This is the rear half of a toy robot's right arm, a hollow limb with a moulded claw that a child swings at the shoulder. Positions are from the shoulder's pivot, along the arm and outward from it.
- Meets the front half on a flat plane. The two outlines match there, with the claw's tip 74 mm from the pivot.
- The front half carries a flat tongue to the shoulder, 14 mm wide, which leaves the arm at 30° to its length. It stands 2 mm past the joint plane and ends 14.6 mm from the pivot.
- The body has a ball of 11 mm radius about the pivot, and the arm's end swings round it.
- The front half has bosses for two 2.2 × 6.5 mm thread-forming screws, at 18 and 53.6 mm along and 7 mm outward, with holes 5.8 mm deep.
- Screws go in from behind, by hand.
- The toy gets dropped, and the hand pushed with 20 N.

ABS takes drops well and moulds cheaply with a good surface. The half draws straight off the joint plane, so upper arm, elbow, forearm and hand are rounded blocks that narrow toward the back, up to 9.8 mm deep. They are hollow, with side walls of 1.4 mm, which keeps the arm light at the shoulder.

Two wells sink the screw heads to 1.6 mm from the joint. That leaves 4.9 mm of a 6.5 mm screw for the front half, inside its 5.8 mm holes.

A notch 14.3 mm wide and 2.1 mm deep clears the tongue, so the halves close on their rims and not on it. The gap under the thumb is cut with 3° of slope, which lets the mould's two halves shut on each other there without a slide.

The model, in CadQuery:

```python
"""Right arm back. The pivot is the origin, x runs along the arm, outward is -y, and the joint plane is z = 0.
The half is drawn with outward at +y and mirrored at the end."""

import math
import cadquery as cq

RIB_DRAFT = 0.6
SHUT_OFF = 3
CLEAR = 2.4
SCREW_WELL = 4.5
WELL_BOSS = 7.1
UPPER_ARM = [(0, 16.8, 2.3), (17, 18.5, 45), (28.8, 16, 1.5), (32, 1.2, 1.5), (21.5, -3.2, 20), (14.7, -3.4, 2.4), (9.2, 7.6, 14)]
ELBOW = [(24, 15.3, 1), (35, 15.3, 1), (38.6, 0.7, 1), (27.6, 1.3, 1)]
FOREARM = [(29.8, 20, 2), (42, 16.8, 45), (51.2, 12.4, 2), (50.6, 1, 2.5), (43, -1.7, 20), (34.8, -1.2, 2)]
HAND = [(45, 11.4, 1), (58, 12.3, 14), (69.8, 7.8, 4), (73.4, -4, 2), (66.8, -5.2, 2), (63, 3.2, 1), (57, 1.5, 2), (45, 2.2, 1)]
KNUCKLE = [(50, 12, 1), (59, 13.6, 12), (65.4, 11.6, 1.2), (63.6, 7.4, 1), (52, 8.6, 1)]
FINGER = [(61, 11.6, 1), (70.4, 8.3, 4), (73.8, -3, 1.2), (70, -3.4, 1), (66, 5, 1)]
THUMB = [(51, 1, 1), (56.4, 4.2, 1), (58.2, -0.8, 1), (55.4, -2.2, 1)]
THUMB_TOP, THUMB_RISE, THUMB_THICK = 6.4, 20, 4
ARM_HALF, ELBOW_HALF, HAND_HALF, KNUCKLE_HALF, FINGER_HALF, ARM_WALL = 9.8, 7.8, 7.2, 5.6, 3.6, 1.4
ARM_SCREWS, ARM_FLOOR = [(18, 7), (53.6, 7)], 1.6
TONGUE_ANGLE, TONGUE_W, TONGUE_T = 30, 14, 4
TONGUE_REACH = 14.6


def tan(degrees):
    return math.tan(math.radians(degrees))


def outline(points, z, inset=0):
    """A closed wire round the corners (x, y, radius) at height z, moved in by inset."""
    spots = [cq.Vector(x, y, 0) for x, y, _ in points]
    hand = math.copysign(1, sum(a.cross(b).z for a, b in zip(spots, spots[1:] + spots[:1])))
    corners = []
    for k, spot in enumerate(spots):
        come, go = (spot - spots[k - 1]).normalized(), (spots[(k + 1) % len(spots)] - spot).normalized()
        turn = math.atan2(come.cross(go).z, come.dot(go))
        if abs(turn) > 1e-6:
            inward = cq.Vector(0, 0, hand).cross(come + go) * (1 / (1 + come.dot(go)))
            radius = points[k][2] and max(points[k][2] - inset * hand * math.copysign(1, turn), 0.3)
            corners.append((spot + inward * inset, come, go, radius * math.tan(abs(turn) / 2)))
    ends = []
    for k, (spot, come, go, reach) in enumerate(corners):
        for other in (corners[k - 1], corners[(k + 1) % len(corners)]):
            reach = reach and min(reach, 0.96 * (other[0] - spot).Length * corners[k][3] / (corners[k][3] + other[3]))
        ends.append((spot - come * reach, spot + go * reach, come, reach))
    edges = []
    for (start, end, come, reach), following in zip(ends, ends[1:] + ends[:1]):
        if reach:
            edges.append(cq.Edge.makeTangentArc(start, come, end))
        edges.append(cq.Edge.makeLine(end, following[0]))
    return cq.Wire.assembleEdges(edges).moved(cq.Location(cq.Vector(0, 0, z)))


def tapered(points, start, end, draft):
    """A prism on the outline that has its size at start and narrows toward end."""
    wires = [outline(points, start), outline(points, end, abs(end - start) * tan(draft))]
    return cq.Workplane(obj=cq.Solid.makeLoft(wires, True))


def pillow(points, height, edge, inset=0, past=0):
    """Half a block with round edges."""
    steps = ((0, 0), (0.3, 0.04), (0.58, 0.14), (0.81, 0.34), (0.94, 0.62), (1, 1))
    top = height - inset
    wires = [outline(points, past - (top + past) * h, inset + max(edge - inset / 2, 0.4) * e) for h, e in steps]
    return cq.Workplane(obj=cq.Solid.makeLoft(wires))


def at_screws(profile):
    """A solid of revolution at each arm screw, from (radius, depth) corners."""
    tool = cq.Workplane("XZ").polyline([(r, -depth) for r, depth in profile]).close().revolve(360, (0, 0), (0, 1)).val()
    return cq.Workplane("XY").pushPoints(ARM_SCREWS).eachpoint(lambda loc: tool.moved(loc))


def above_thumb(drop=0):
    """The space over the thumb's back, which rises toward its tip."""
    slope = 0.7 * tan(THUMB_RISE)
    plane = cq.Plane(origin=(52, 5, drop - THUMB_TOP), xDir=(1, 1, 0), normal=(slope, -slope, 1))
    return cq.Workplane(plane).rect(80, 80).extrude(40)


# Skin
thumb = tapered(THUMB, 0, -15, 2).intersect(above_thumb()).faces("<Z").edges().fillet(0.6)
skin = (
    pillow(ELBOW, ELBOW_HALF, 2.8)
    .union(pillow(UPPER_ARM, ARM_HALF, 3.4).add(pillow(FOREARM, ARM_HALF, 3.4)))
    .union(pillow(HAND, HAND_HALF, 1.8))
    .union(pillow(KNUCKLE, KNUCKLE_HALF, 1.2))
    .union(pillow(FINGER, FINGER_HALF, 0.6))
    .union(thumb)
)

# Room inside
past = 0.3
room = (
    pillow(ELBOW, ELBOW_HALF, 2.8, ARM_WALL, past)
    .union(
        pillow(UPPER_ARM, ARM_HALF - 0.3, 3.4, ARM_WALL, past)
        .add(pillow(FOREARM, ARM_HALF - 0.3, 3.4, ARM_WALL, past))
    )
    .union(pillow(HAND, HAND_HALF, 1.8, ARM_WALL, past))
)

# Screw bosses
boss_r = (WELL_BOSS - 0.3) / 2
room = room.cut(at_screws([(0, -1), (boss_r, -1), (boss_r + 13 * tan(RIB_DRAFT), 12), (0, 12)]))

# Notch for the arm's eye on the shoulder post
tongue_notch = (
    cq.Workplane("XY")
    .box(TONGUE_REACH + 0.15 - 9, TONGUE_W + 0.3, TONGUE_T / 2 + 0.4, centered=(False, True, False))
    .translate((9, 0, -TONGUE_T / 2 - 0.1))
    .rotate((0, 0, 0), (0, 0, 1), TONGUE_ANGLE)
)
room = room.union(tongue_notch)

# The gap between the two thumbs
under_thumb = tapered(
    [(52.5, -0.5, 0), (58.6, 1.1, 0), (61.6, 1.6, 0), (64.4, -4, 0), (60.6, -7.4, 0), (53.6, -5, 0)], 0.3, -10, SHUT_OFF
).intersect(above_thumb(THUMB_THICK))

screw_wells = at_screws(
    [
        (0, 0),
        (CLEAR / 2, 0),
        (CLEAR / 2, ARM_FLOOR),
        (SCREW_WELL / 2, ARM_FLOOR),
        (SCREW_WELL / 2 + (13 - ARM_FLOOR) * tan(RIB_DRAFT), 13),
        (0, 13),
    ]
)

half = skin.cut(room).cut(under_thumb).cut(screw_wells)

result = half.mirror("XZ")
```
